The front half of a toy robot's right leg covers the driving link inside and holds two dark decorative panels. Measure outward from the robot's middle plane, back from the ankle axis and up from the floor. The rear half meets it 4 mm ahead of the axis, with 2 mm pegs at (34.5 out, 102 up) and (39.3, 35). The link's 2 mm rib, centred on the axis plane, has 2.3 mm holes at (34, 86) and (34, 50); screws from behind must clamp it. The link leaves inboard between heights 84 and 104, up to 6 mm ahead of the axis; the hub of the crank that drives it turns in the same opening and reaches 6.9 mm ahead.

The panels centre 30 out and seat 10.5 ahead (heights 23.6 to 42.7, 25 wide) and 9.5 ahead (69.6 to 85.6, 21 wide), each with one screw, at heights 33 and 79.5. The foot's opening spans 13.6 to 46.4 out and starts 17.4 ahead; the foot rocks ±6.8°. The waist beside the thigh slopes from 15.2 out at height 94 to 24.1 at 111.5, and the leg rises 5 mm past it; no fingertip may enter that gap. Handled by children; 100,000 a year.

A coloured, tough shell with bosses inside means moulded ABS, with 1.6 mm walls and every feature drawn straight forwards or backwards.

The thigh's top is bevelled along the waist's slope, from 19.6 mm out at height 96 to 25.3 at 106, so the gap between the faces stays below 5 mm as the leg rises. At the rounded front and back corners it is wider, which remains a weak spot. A square top would either hit the waist or leave a wide gap.

Two 4.4 mm bosses reach 3 mm past the seam and meet the link's rib directly, so the screws clamp link and shell together. Two 2.15 mm holes take the rear half's pegs, and a stepped rebate hides the seam. The upper hole runs to 11 mm ahead of the axis. At that depth the lower one would break through the floor of the shin panel's pocket, which ends at 10.5, so it ends 8 mm ahead: that leaves 2.5 mm of plastic and still clears the peg's tip by 1.5 mm.

Each panel has a pocket with a 1.5 mm floor and 0.15 mm of gap round it. The floor is 1.9 mm thick at the screw, which comes from inside and stays hidden. A notch toward the seam lets the link out. The lower edge rises toward the front, to stay clear of the rocking foot.

The model, in build123d:

```python
"""Right leg front."""

import math
from bisect import bisect
from functools import cache
from itertools import accumulate
from build123d import *

WALL, RIB, DRAFT, RIB_DRAFT, BOSS_DRAFT = 1.6, 1.2, 1, 0.5, 0.6
PLAY = 0.2
GAP = 0.15
PILOT = 1.6
CLEAR = 2.3
MEDIUM = 8
BOSS = 4.4
SEAT = 1.5
PEG = 2
LIP, LIP_LAND, LIP_GAP = 0.7, 0.75, 0.1  # the stepped lip in a seam: its height, the wall that is left outside it, its play
LINK_RIB = 2
LEG_X, LEG_Y = 30, -4  # the leg's middle and its seam
LEG_ROWS = [(16, 14.2, -15, 17.6), (28, 14.6, -15.5, 18.1), (40, 15.4, -16.5, 19.5), (49, 15.4, -16.5, 20.5), (55, 13.3, -15, 18), (59, 13.7, -15.7, 17.2),
            (65, 14, -16, 17), (72, 13.7, -15.7, 17.2), (77, 11.5, -14.5, 17.5), (86, 11.2, -15, 18), (93, 11.3, -15, 18)]
THIGH_TOP_ROWS = [(96, 19.6, 41.3, -15, 18), (101, 22.6, 41.1, -14.8, 17.5), (106, 25.3, 40.4, -13.4, 15), (107.8, 26.2, 39.4, -11.5, 9.5), (109, 28, 37, -6.5, -1)]
KNEE_ROWS = [(57, 3, -13, -5), (58.5, 8, -17, -5), (62, 11.3, -19, -5), (66, 12, -19.5, -5), (70, 9.8, -18.5, -5), (72.3, 5.8, -16.8, -5), (73, 2.5, -13, -5)]
KNEE_Z, KNEE_D, KNEE_WIDTH = 65, 12, 30.5
SHIN_OUTLINE = [(12.2, 23.6, 2), (12.5, 42.7, 3.4)]
THIGH_OUTLINE = [(0, 73.6, 12), (6, 73, 6), (10.4, 69.6, 0.5), (10.6, 73, 1), (6.3, 76.8, 2), (5.8, 85.6, 2)]
SHIN_Y, SHIN_SCREW_Z, THIGH_Y, THIGH_SCREW_Z, PANEL_SEAT = -10.5, 33, -9.5, 79.5, 1.9  # pocket floors and screws
LEG_SCREWS, LEG_PEGS = [(34, 86), (34, 50)], [(34.5, 102), (39.3, 35)]
LEG_LIPS = [(LEG_X, 50, 23, 105), (10, LEG_X, 23, 82)]
LEG_NOTCHES = [(28, 104.5, -7.4, 6.6), (25.5, 102.5, 6, 14)]  # ways out for the driving link and, in the rear half only, for a second link behind it: outer x, top, front, back
NOTCH_Z, CUFF = 83.5, [(-30, 24.2), (LEG_Y, 20.3), (30, 23.9)]  # their bottom, and the leg's lower edge (y, z)
ADD, CUT, KEEP, TOOL = Mode.ADD, Mode.SUBTRACT, Mode.INTERSECT, Mode.PRIVATE
X = Plane.YZ
Y = Plane.XZ


def at(plane, place):
    """The sketch plane at that coordinate of its axis."""
    return plane.offset(-place if plane is Y else place)


def both(points):
    """A symmetric outline from its half."""
    return [*points, *((-u, *rest) for u, *rest in reversed(points) if u)]


def shape(points, r=0, grow=0):
    """A polygon through (u, v) or (u, v, corner radius), with its sides moved out by grow."""
    flat = [Vector(p[0], p[1]) for p in points]
    turn = math.copysign(1, sum(a.cross(b).Z for a, b in zip(flat, flat[1:] + flat[:1])))
    corners = []
    for k, point in enumerate(points):
        a, b = (flat[k] - flat[k - 1]).normalized(), (flat[(k + 1) % len(flat)] - flat[k]).normalized()
        radius = point[2] if len(point) > 2 else r
        radius = radius and max(radius + grow * math.copysign(1, turn * a.cross(b).Z), 0.4)
        corners.append((flat[k] + (a + b).cross(Vector(0, 0, turn)) * grow / (1 + a.dot(b)), radius))
    with BuildSketch(mode=TOOL) as sketch:
        Polygon(*[(c.X, c.Y) for c, _ in corners][:: int(turn)], align=None)
        for corner, radius in corners:
            if radius:
                fillet(sketch.vertices().sort_by_distance(corner)[0], radius)
    return sketch.sketch


def rect(u0, u1, v0, v1, r=0, grow=0):
    return shape([(u0, v0), (u1, v0), (u1, v1), (u0, v1)], r, grow)


def pad(sketch, plane, start, end, mode=ADD, taper=DRAFT, edge=0):
    """Extrudes the sketch along the plane's axis; it narrows from start to end by the draft, and its far edge may be rounded."""
    frame = Plane(at(plane, start).origin, plane.x_dir, Vector(*map(abs, plane.z_dir)) * math.copysign(1, end - start))
    solids = []
    for face in (frame.location.inverse() * (at(plane, start) * sketch)).faces():
        with BuildPart(mode=TOOL) as feature:
            extrude(face, abs(end - start), dir=(0, 0, 1))
            if taper:
                draft(feature.faces().filter_by(Plane.XY, reverse=True), Plane.XY, taper)
            if edge:
                fillet(feature.edges().group_by(Axis.Z)[-1], edge)
        solids.append(frame.location * feature.part)
    return place(solids, mode)


def pin(places, d, plane, start, end, mode=ADD, taper=0, lead=0):
    """Round bosses, pegs or holes, of diameter d at start. lead: a chamfer at a peg's tip or a hole's mouth."""
    length, way = abs(end - start), Vector(*map(abs, plane.z_dir)) * math.copysign(1, end - start)
    r, tip = d / 2, d / 2 - length * math.tan(math.radians(taper))
    mouth = [(r + lead, 0), (r, lead)] if lead and mode is CUT else [(r, 0)]
    nose = [(tip, length - lead), (tip - lead, length)] if lead and mode is not CUT else [(tip, length)]
    one = revolve(Y * shape([(0, 0), *mouth, *nose, (0, length)]), Axis.Z, mode=TOOL)
    return place([Plane(at(plane, start).from_local_coords(p), z_dir=way).location * one for p in places], mode)


def spun(profile, plane, centre=(0, 0), mode=ADD, side=0, seam=0):
    """Revolves (radius, place along the plane's axis) about that axis. side: only the half before (-1) or behind (1) y = seam."""
    way = Vector(*map(abs, plane.z_dir))
    frame = Plane(plane.from_local_coords(centre), x_dir=(0, 0, 1) if plane is X else (1, 0, 0), z_dir=way)
    solid = frame.location * revolve(Y * shape(profile), Axis.Z, mode=TOOL)
    return place(solid & beside(side, seam) if side else solid, mode)


def beside(side, seam=0):
    """All that lies before (-1) or behind (1) y = seam."""
    return Solid.make_box(400, 200, 400, Plane((-200, seam - 200 * (side < 0), -100)))


def place(solids, mode):
    """Applies a feature to the piece that is being built, or hands it back as a tool."""
    solids = [s for part in (solids if isinstance(solids, list) else [solids]) for s in part.solids()]
    if mode is not TOOL:
        add(solids, mode=mode)
    return Part(solids)


def boss(places, plane, tip, root, d=BOSS):
    pin(places, d, plane, tip, root, taper=-BOSS_DRAFT)


def pilot(places, plane, mouth, end):
    pin(places, PILOT, plane, mouth, end, CUT, BOSS_DRAFT, lead=0.3)


def peg_holes(places, seam, end):
    pin(places, PEG + 0.15, Y, seam, end, CUT, BOSS_DRAFT, lead=0.3)


def pocket(outline, floor, mode=CUT, grow=0, x=0):
    """The drafted pocket of an inlay in a front half; grown by a rib's thickness, the wall round it."""
    return pad(Pos(x, 0) * shape(both(outline), grow=GAP + grow + 12 * math.tan(math.radians(DRAFT))), Y, floor - 12, floor + (SEAT if grow else 0), mode)


UPRIGHT = Plane(origin=(0, 0, 0), x_dir=(0, 0, 1), z_dir=(0, 1, 0))  # rows: z, x from, x to, front, back


def station(s, u0, u1, v0, v1, n0, n1, mid, slope, side):
    """The outline at station s: u0 to u1 wide at mid, v0 to v1 deep, n0 and n1 full (2 an ellipse, 6 nearly square). It leans in from mid by slope."""
    u, half, edges = (u0 + u1) / 2, (u1 - u0) / 2, []
    for deep, power in ((v1 - mid, n1), (v0 - mid, n0)):
        lean = min(slope * abs(deep), 0.6 * half)
        turns = [k * math.pi / 200 for k in range(201)]
        rise = [math.sin(t) ** (2 / power) if 0 < k < 200 else 0 for k, t in enumerate(turns)]
        fine = [(u + (half - lean * r) * math.copysign(abs(math.cos(t)) ** (2 / power), math.cos(t)), mid + deep * r) for t, r in zip(turns, rise)]
        run = [0, *accumulate(map(math.dist, fine, fine[1:]))]
        points = [Vector(s, *between(fine, run, run[-1] * k / 16)) for k in range(17)]
        ways = [Vector(0, -lean, way * deep).normalized() * (run[-1] / 16) for way in (1, -1)]
        edges.append(Edge.make_spline(points, ways, parameters=list(range(17)), scale=False))
    return Wire([edges[side < 0], Edge.make_line((s, u0, mid), (s, u1, mid))] if side else edges)


def between(rows, run, s):
    k = min(bisect(run, s), len(run) - 1)
    t = (s - run[k - 1]) / (run[k] - run[k - 1])
    return [a + (b - a) * t for a, b in zip(rows[k - 1], rows[k])]


def stride(a, b):
    return math.hypot(b[0] - a[0], max(abs(q - p) for p, q in zip(a[1:5], b[1:5])))


def flowing(rows):
    """Close rows on curves that pass through the given ones and never overshoot them."""
    steps = list(map(stride, rows, rows[1:]))
    rates = [[(q - p) / h for p, q in zip(a, b)] for a, b, h in zip(rows, rows[1:], steps)]
    slopes = [rates[0], *([2 * p * q / (p + q) if p * q > 0 else 0 for p, q in zip(a, b)] for a, b in zip(rates, rates[1:])), rates[-1]]
    out = []
    for k, h in enumerate(steps):
        for t in (i / math.ceil(5 * h) for i in range(math.ceil(5 * h))):
            out.append([(1 + 2 * t) * (1 - t) ** 2 * a + t * (1 - t) ** 2 * h * p + t * t * (3 - 2 * t) * b + t * t * (t - 1) * h * q
                        for a, b, p, q in zip(rows[k], rows[k + 1], slopes[k], slopes[k + 1])])
    return [*out, list(rows[-1])]


def sunk(rows, wall):
    """The rows of the surface that lies wall inside the given one (outside, if negative)."""
    way, out = math.copysign(1, wall), []
    for row in rows:
        near = [(r, math.sqrt(wall**2 - (r[0] - row[0]) ** 2)) for r in rows if abs(r[0] - row[0]) < abs(wall)]
        sizes = [sign * way * max(sign * way * r[i] + reach for r, reach in near) for i, sign in ((1, 1), (2, -1), (3, 1), (4, -1))]
        if rows[0][0] + wall <= row[0] <= rows[-1][0] - wall and min(sizes[1] - sizes[0], 2 * (row[7] - sizes[2]), 2 * (sizes[3] - row[7])) > 1.6:
            out.append([row[0], *sizes, *row[5:]])
    return out


@cache
def body(rows, wall=0, side=0, plane=UPRIGHT, taper=1.5, step=2):
    """A smooth solid through rows (station, from, to, front, back, fullness in front, fullness behind, widest line), or the room that lies wall inside it.
    side: -1 or 1 gives only what lies before or behind the widest line; a room reaches past it, so that a half shell is the one less the other."""
    fine = sunk(flowing(rows), wall) if wall else flowing(rows)
    run = [0, *accumulate(map(stride, fine, fine[1:]))]
    count = max(round(run[-1] / step), 14)
    even = [between(fine, run, run[-1] * k / count) for k in range(count + 1)]
    wires = []
    for k, row in enumerate(even):
        a, b = even[max(k - 1, 0)], even[min(k + 1, count)]
        steep = min(math.hypot(1, max(abs(b[1] - a[1]), abs(b[2] - a[2])) / (b[0] - a[0])), 4)
        wires.append(plane * station(*row[:7], row[7] - 0.3 * side * (wall > 0), math.tan(math.radians(taper)) * steep, side))
    return Solid.make_loft(wires)


def centred(rows, x=0, mid=0, n=(3, 3)):
    """Full rows from (z, half width, front, back)."""
    return tuple((z, x - half, x + half, front, back, *n, mid) for z, half, front, back in rows)


def spread(rows, mid=0, n=(3, 3)):
    """Full rows from (station, from, to, front, back), with the widest line after them where it differs from mid."""
    return tuple((*row[:5], *n, row[5] if len(row) > 5 else mid) for row in rows)


def seam(rows, wall):
    """The outline, in a body's seam, of the room that lies wall inside it."""
    fine = sunk(flowing(rows), wall)
    with BuildSketch(mode=TOOL) as sketch:
        with BuildLine():
            sides = [Spline([(row[k], row[0]) for row in (*fine[:-3:5], fine[-1])]) for k in (1, 2)]
            for end in (0, 1):
                Line(sides[0] @ end, sides[1] @ end)
        make_face()
    return sketch.sketch


def lip(rows, zones, side, y=0, mode=None):
    """The stepped joint of two half shells, inside the zones: a lip on the rear one (1), its rebate in the front one (-1)."""
    outer, inner, play = (LIP_LAND + LIP_GAP, WALL - LIP_GAP, 0) if side > 0 else (LIP_LAND, WALL + 0.5, LIP_GAP)
    with BuildSketch(mode=TOOL) as band:
        add(seam(rows, outer))
        add(seam(rows, inner), mode=CUT)
    return pad(band.sketch & Sketch([rect(*zone, grow=play) for zone in zones]), Y, y, y - LIP - play, mode or (ADD if side > 0 else CUT), 0)


LEG, KNEE = centred(LEG_ROWS, LEG_X, LEG_Y, (3, 4.2)) + spread(THIGH_TOP_ROWS, LEG_Y, (3, 4.2)), centred(KNEE_ROWS, LEG_X, -8, (2.6, 2.6))


def leg_shell(side):
    """Knee discs on the half of a leg, then the room inside it."""
    half, r = KNEE_WIDTH / 2, KNEE_D / 2
    steps = [(0, half), (r - 2.6, half - 0.1), (r - 2.2, half - 0.5), (r - 0.6, half - 0.6), (r, half - 1.3)]
    spun([*((u, LEG_X - x) for u, x in steps), *((u, LEG_X + x) for u, x in reversed(steps))], X, (LEG_Y, KNEE_Z), side=side, seam=LEG_Y)
    add(body(LEG, WALL, side), mode=CUT)
    lip(LEG, LEG_LIPS, side, LEG_Y)


def cuff(mode=CUT):
    return pad(shape([*CUFF, (CUFF[-1][0], 0), (CUFF[0][0], 0)]), X, 0, 2 * LEG_X, mode, 0)


def leg_notches(side, mode=CUT):
    """They are open toward the seam."""
    return place([pad(rect(0, x, NOTCH_Z, top, 2), Y, LEG_Y - side, back if side > 0 else front, TOOL, RIB_DRAFT)
                  for x, top, front, back in LEG_NOTCHES if side > 0 or front < LEG_Y], mode)


PANELS = [(SHIN_OUTLINE, SHIN_Y, SHIN_SCREW_Z), (THIGH_OUTLINE, THIGH_Y, THIGH_SCREW_Z)]


@cache
def make_left_leg_front():
    with BuildPart() as inside:
        for outline, floor, z in PANELS:
            pocket(outline, floor, ADD, RIB, LEG_X)
            pin([(LEG_X, z)], BOSS + 0.4, Y, floor, floor + PANEL_SEAT)
        boss(LEG_SCREWS, Y, -LINK_RIB / 2, -20)
        boss(LEG_PEGS, Y, LEG_Y - PLAY, -20)
        add(body(LEG, WALL / 2), mode=KEEP)
    with BuildPart() as shell:
        add(body(LEG, side=-1))
        add(body(KNEE))
        leg_shell(-1)
        add(body(KNEE, WALL + 0.4), mode=CUT)
        add(inside.part)
        for outline, floor, z in PANELS:
            pocket(outline, floor, x=LEG_X)
            pin([(LEG_X, z)], CLEAR, Y, floor, floor + PANEL_SEAT, CUT)
        pilot(LEG_SCREWS, Y, -LINK_RIB / 2, -MEDIUM)
        peg_holes(LEG_PEGS[:1], LEG_Y - PLAY, LEG_Y - 7)
        peg_holes(LEG_PEGS[1:], LEG_Y - PLAY, LEG_Y - 4)  # the lower one ends short of the shin panel's pocket
        leg_notches(-1)
        cuff()
    return shell.part


part = make_left_leg_front()

with BuildPart() as other:
    add(mirror(part, Plane.YZ, mode=TOOL))

result = other.part
```
